Needed: 800 a year of the part that closes the top of a suspension spring on a small automatic vehicle. It holds the spring down, keeps it upright and stops the swinging wheel arm after 6 mm of rise.

Take z 0 at the arm's upper face at rest, on the axis of a fixed post.
- The post is 10 mm in diameter and ends at z 42, with an M6 thread in its top.
- It passes the arm through a 13 mm hole.
- The spring stands on the arm: 24 mm outside, 19 inside, 40 long as fitted. A 2 mm shim, 18 × 25 mm, lies on it.

The spring pushes with 75 N at rest. When a wheel hits its stop, up to 300 N lifts the part. A motor's side is 22 mm from the axis, and a plate hangs at z 80.

All features share one axis, so the cap is turned from 11SMnPb30 bar and zinc plated.

A flange 25 mm across and 4 mm thick matches the shim and sits on the post's end. An M6 screw through its 6.6 mm hole holds it against the 300 N.

Below it hangs a sleeve 36 mm long, ending 6 mm above the arm: this is the stop. Its 17 mm outside diameter leaves 1 mm all round inside the spring, passes the shim's 18 mm bore, and is too large for the arm's 13 mm hole. Even after the 0.5 mm chamfer, a ring 1.5 mm wide can meet the arm.

The bore is 10.2 mm, so the sleeve slides over the post and is guided along its whole length. Spring, stop and guide need no further piece.

CAD program (CadQuery, mm):

```python
"""Spring cap. The spring's shim bears on z = 0, which is z 42 in the brief; the sleeve below slides over the post, guides the spring and stops the arm's rise."""

from math import radians, tan
import cadquery as cq

CLEAR = {3: 3.4, 4: 4.5, 5: 5.5, 6: 6.6}
LEAD_IN = 0.5
PIVOT_X = 22
SWING = 2.9
SPRING_X = 133
SPRING_FITTED = 40
SHIM_T = 2
SPRING_ROOM = SPRING_FITTED + SHIM_T
COLLAR_D = 17
SLEEVE_D = 17
SLEEVE_BORE = 10.2
SPRING_CAP_D = 25
SPRING_CAP_T = 4
STOP_GAP = round((SPRING_X - PIVOT_X + COLLAR_D / 2 - LEAD_IN) * tan(radians(SWING)), 1)

sleeve = cq.Workplane("XY").circle(SLEEVE_D / 2).extrude(-(SPRING_ROOM - STOP_GAP))
bore = cq.Workplane("XY").circle(SLEEVE_BORE / 2).extrude(-SPRING_ROOM)

cap = (
    cq.Workplane("XY")
    .circle(SPRING_CAP_D / 2)
    .extrude(SPRING_CAP_T)
    .union(sleeve)
    .faces("<Z or >Z")
    .edges()
    .chamfer(LEAD_IN)
    .cut(bore)
    .faces(">Z")
    .workplane()
    .hole(CLEAR[6])
)

result = cap
```
